This shaft, 3,000 a year, turns a ball nut at 3,000 rpm with 9 N·m and 2,500 N thrust either way, while a 20 mm screw runs through. From the mounting face, positive forward, the nut seats at +50 with a 46 mm barrel 40 mm long and four M5 on a 57 mm circle in two pairs 60° apart; a fixed disc leaves a 69 mm opening down to +0.5, then 56 mm. Behind it follow a 35 mm bearing (−9 to −36) with an M35 × 1.5 nut 11 mm long, a 32 mm rotor yoke (−69 to −119, key 4 × 25), a 30 mm bearing (−143.5 to −152.5), a 29 mm brake hub (−184 to −189, key 3 × 8, retaining ring), a 29 mm seal at −195, a 28 mm encoder carrier (−198 to −212, set screws), and a 28 mm seal at −223.

A 68 mm hub on a shaft of about 30 mm decides the process. Cut from 68 mm bar, 290 mm long, it would start at 8.3 kg and end at 1.6 kg, so I forge it with its hub in C45, then drill, turn and grind it.

The nut's bore is 44 mm deep, and a 22 mm hole gives the screw 1 mm all round. Diameters step down toward the rear, so all parts but the ball nut and the keys slide on from that end. A 45 mm shoulder takes rearward thrust; the nut's thread takes forward thrust. The 4.5 mm web behind the nut's bore bends most under thrust: 6 × 2,500 × 5.75 / (π × 45.5 × 4.5²) is about 30 MPa.

The journals are ground to k5, while yoke and brake hub get a slip fit over their keys. Both keyways and the carrier's flat lie in one line, which clocks encoder to magnets. Under the 4 mm key 2.5 mm of wall remains.

CAD program (CadQuery, mm):

```python
"""Shaft."""

import cadquery as cq
from math import cos, radians, sin

X_HUB = 50
X_STUB = -240
GROUND_SLIP = 0.03
EDGE, LEAD_IN = 0.3, 0.5
PITCH = {3: 0.5, 4: 0.7, 5: 0.8, 6: 1}
FRONT_BEARING, X_FRONT_BEARING = (35, 72, 27), -36
REAR_BEARING, X_REAR_BEARING = (30, 47, 9), -152.5
JOURNAL_PRESS = 0.01
FRONT_JOURNAL, REAR_JOURNAL = FRONT_BEARING[0] + JOURNAL_PRESS, REAR_BEARING[0] + JOURNAL_PRESS
HUB_D, HUB_BORE, HUB_PCD, HUB_HOLES, THROUGH_BORE, STUB_D = 68, 46, 57, (60, 120, 240, 300), 22, 28
HUB_DEPTH, HUB_TAP, X_HUB_BACK, X_THREAD_END = 44, 12, 1.5, -49
ABUTMENT_D, SHOULDER_D, YOKE_SEAT, BRAKE_SEAT, X_BRAKE_HUB, X_STUB_ROOT = 45, 33.1, 32, 29, -184, -197.5
CLIP_GROOVE = 27.6
CLIP_GROOVE_W = 1.6
FLAT_DEPTH, FLAT_L = 0.5, 6
SHEET_T, SHEETS, X_STACK = 0.5, 100, -119
STACK = SHEET_T * SHEETS
X_MIDDLE = X_STACK + STACK / 2


class Key:
    """A parallel key to DIN 6885 A, with the depths of its keyways."""

    def __init__(self, width, length, in_shaft, in_hub, seat, station):
        self.width, self.length = width, length
        self.in_shaft, self.in_hub = in_shaft, in_hub
        self.seat, self.station = seat, station


YOKE_KEY = Key(4, 25, 2.5, 1.8, YOKE_SEAT, X_MIDDLE)
BRAKE_KEY = Key(3, 8, 1.8, 1.4, BRAKE_SEAT, X_BRAKE_HUB - 0.4)
SQUARE_HUB_L = 5
X_CLIP = X_BRAKE_HUB - SQUARE_HUB_L
CARRIER_L = 14
SET_SCREW_Z = 4
X_CARRIER = -198


def polar(r, degrees):
    return r * cos(radians(degrees)), r * sin(radians(degrees))


def circle_of(pcd, angles):
    return [polar(pcd / 2, a) for a in angles]


def chamfered(rows):
    """The corners of a closed profile as (diameter, z), with its chamfers cut."""
    corners = []
    for before, row, after in zip(rows[-1:] + rows[:-1], rows, rows[1:] + rows[:1]):
        here = cq.Vector(row[0] / 2, row[1])
        cut = [here + (cq.Vector(n[0] / 2, n[1]) - here).normalized() * row[2] for n in (before, after)] if row[2:] else [here]
        corners += [(2 * p.x, p.y) for p in cut]
    return corners


def turned(rows):
    points = [(d / 2, z) for d, z in chamfered(rows)]
    return cq.Workplane("XZ").polyline(points).close().revolve(360, (0, 0, 0), (0, 1, 0))


def tapped(d, depth):
    core, floor = d - PITCH[d], depth + 2 * PITCH[d]
    return [(d, 1), (d, -depth), (core, -depth), (core, -floor), (0, -floor - 0.18 * core)]


X_KEEPER_NOSE = X_FRONT_BEARING + FRONT_BEARING[2]
X_JOURNAL, X_JOURNAL_END, X_RELIEF = X_REAR_BEARING + REAR_BEARING[2], X_REAR_BEARING - 1, X_FRONT_BEARING + 1
RELIEF_D, RELIEF_L = FRONT_BEARING[0] - 2.3, 3
YOKE_FIT, HUB_FIT = YOKE_SEAT - GROUND_SLIP, BRAKE_SEAT - GROUND_SLIP  # yoke and brake hub slide on over their keys
SHAFT_OUTSIDE = [
    (HUB_D, X_HUB, 0.8), (HUB_D, X_HUB_BACK, LEAD_IN), (ABUTMENT_D, X_HUB_BACK), (ABUTMENT_D, X_KEEPER_NOSE, 0.8),
    (FRONT_JOURNAL, X_KEEPER_NOSE),
    (FRONT_JOURNAL, X_RELIEF), (RELIEF_D, X_RELIEF), (RELIEF_D, X_RELIEF - RELIEF_L), (FRONT_BEARING[0], X_RELIEF - RELIEF_L),
    (FRONT_BEARING[0], X_THREAD_END, 0.7), (SHOULDER_D, X_THREAD_END), (SHOULDER_D, X_STACK + STACK), (YOKE_FIT, X_STACK + STACK),
    (YOKE_FIT, X_JOURNAL, EDGE),
    (REAR_JOURNAL, X_JOURNAL), (REAR_JOURNAL, X_JOURNAL_END), (REAR_BEARING[0] - 0.2, X_JOURNAL_END - 1), (REAR_BEARING[0] - 0.2, X_BRAKE_HUB),
    (HUB_FIT, X_BRAKE_HUB), (HUB_FIT, X_STUB_ROOT, 0.2), (STUB_D, X_STUB_ROOT), (STUB_D, X_STUB, 0.8)]
SHAFT_INSIDE = [(THROUGH_BORE, X_STUB, 0.8), (THROUGH_BORE, X_HUB - HUB_DEPTH, LEAD_IN), (HUB_BORE, X_HUB - HUB_DEPTH), (HUB_BORE, X_HUB, 0.8)]
NUT_HOLES = circle_of(HUB_PCD, HUB_HOLES)
X_FLAT = X_CARRIER - CARRIER_L + SET_SCREW_Z


def key_plane(key):
    return cq.Plane(origin=(0, key.seat / 2 - key.in_shaft, key.station), xDir=(0, 0, 1), normal=(0, 1, 0))


shaft = turned(SHAFT_OUTSIDE + SHAFT_INSIDE)

clip_groove = (
    cq.Workplane("XY", origin=(0, 0, X_CLIP - CLIP_GROOVE_W))
    .circle(HUB_D / 2)
    .circle(CLIP_GROOVE / 2)
    .extrude(CLIP_GROOVE_W)
)
shaft = shaft.cut(clip_groove)

flat = cq.Workplane("XY", origin=(0, STUB_D / 2, X_FLAT)).box(STUB_D, 2 * FLAT_DEPTH, FLAT_L)
shaft = shaft.cut(flat)

nut_hole = turned([(0, 1)] + tapped(5, HUB_TAP))
for x, y in NUT_HOLES:
    shaft = shaft.cut(nut_hole.translate((x, y, X_HUB)))

for key in (YOKE_KEY, BRAKE_KEY):
    keyway = cq.Workplane(key_plane(key)).slot2D(key.length, key.width).extrude(key.width)
    shaft = shaft.cut(keyway)

result = shaft
```
